A drone's battery plug stands up through a cut-out in its main plate, with its flange under the plate. Pushing the battery's connector on takes 50 N downward, away from the plate. The plug's two screws must therefore hang from something on top that frames the plug and hides the cut-out's edge.

From the plug's centre, on the plate's top face:
- Plug: 15.6 x 8.2 mm, with both corners of one end cut off by 2.8 x 2.6 mm. It stands 6.5 mm above the plate.
- Cut-out: 16.1 x 8.7 mm.
- M2.5 screws 10.5 mm to either side; heads 4.7 mm across and 1.4 mm high, seated at most 3 mm above the plate.
- An antenna mount begins 6.8 mm behind.
- 1,000 a year.

A frame 28 x 12 mm and 3 mm thick covers the cut-out and both screws, and stops 0.8 mm short of the antenna mount. Its opening follows the plug's outline with 0.25 mm along the sides and 0.35 mm at the cut corners. It doesn't show which way the plug goes, because frame and plug fit the plate just as well when both are turned end for end. Seen from above with the drone's nose ahead, the plug's square end, which is plus, must lie to the left; check this before the leads are soldered.

The heads are sunk 1.1 mm, on seats 1.9 mm above the plate. A round recess would just break into the plug's opening and leave a ragged edge. Each recess is therefore a slot that runs into the opening.

Each screw carries 25 N from the plug. Under its head lie about 10.7 mm² round a 2.9 mm hole, so this adds at most 2.3 MPa. Tightening presses harder. The 0.4 N m that is usual for M2.5 in steel would pull about 800 N and crush the PA12 at 75 MPa. The screws are therefore tightened to only 0.1 N m beyond the thread's own drag. That pulls about 200 N, and with the plug's 25 N the pressure is 21 MPa, under half of what PA12 bears (about 45 MPa). The frame only passes this load to the plate in compression. It is sintered flat, which needs no tool.

CAD program (build123d, mm):

```python
"""Plug surround."""

import math
from build123d import *

SIDES = (1, -1)
M25_CLEAR = 2.7
PLUG_W = 15.6
PLUG_D = 8.2
PLUG_SCREW_X = 10.5
SURROUND_T = 3
SURROUND_SINK = 1.1
SURROUND_EDGE = [(10.8, -6, 1), (14, -3.2, 1), (14, 3.2, 1), (10.8, 6, 1)]
UP = (Align.CENTER, Align.CENTER, Align.MIN)
CUT = Mode.SUBTRACT


def nearest(shape, point):
    return min(shape.vertices(), key=lambda v: math.dist((v.X, v.Y), point[:2]))


def rounded(points):
    """A polygon; a third number at a corner is its radius."""
    with BuildSketch() as sketch:
        Polygon(*[p[:2] for p in points], align=None)
        for p in points:
            if len(p) > 2:
                fillet(nearest(sketch, p), p[2])
    return sketch.sketch


def flipped(points):
    return [(-p[0], *p[1:]) for p in reversed(points)]


def symmetric(points):
    """The polygon of which the points are the right half."""
    return rounded(points + flipped([p for p in points if p[0]]))


def plug_section(grow=0):
    """The XT60 shroud: two corners are cut off, so that it mates one way only."""
    x, y = PLUG_W / 2 + grow, PLUG_D / 2 + grow
    return rounded([(-x, -y, 0.9), (x - 2.8, -y, 0.5), (x, -y + 2.6, 0.5), (x, y - 2.6, 0.5), (x - 2.8, y, 0.5), (-x, y, 0.9)])


with BuildPart() as surround:
    extrude(symmetric(SURROUND_EDGE), SURROUND_T)
    extrude(plug_section(0.25), SURROUND_T, mode=CUT)
    with Locations(*[(s * PLUG_SCREW_X, 0) for s in SIDES]):
        Cylinder(M25_CLEAR / 2 + 0.1, SURROUND_T, align=UP, mode=CUT)
    with BuildSketch(Plane.XY.offset(SURROUND_T)):
        with Locations(*[(s * (PLUG_SCREW_X - 1), 0) for s in SIDES]):
            SlotCenterToCenter(2, 5.1)
    extrude(amount=-SURROUND_SINK, mode=CUT)

result = surround.part
```
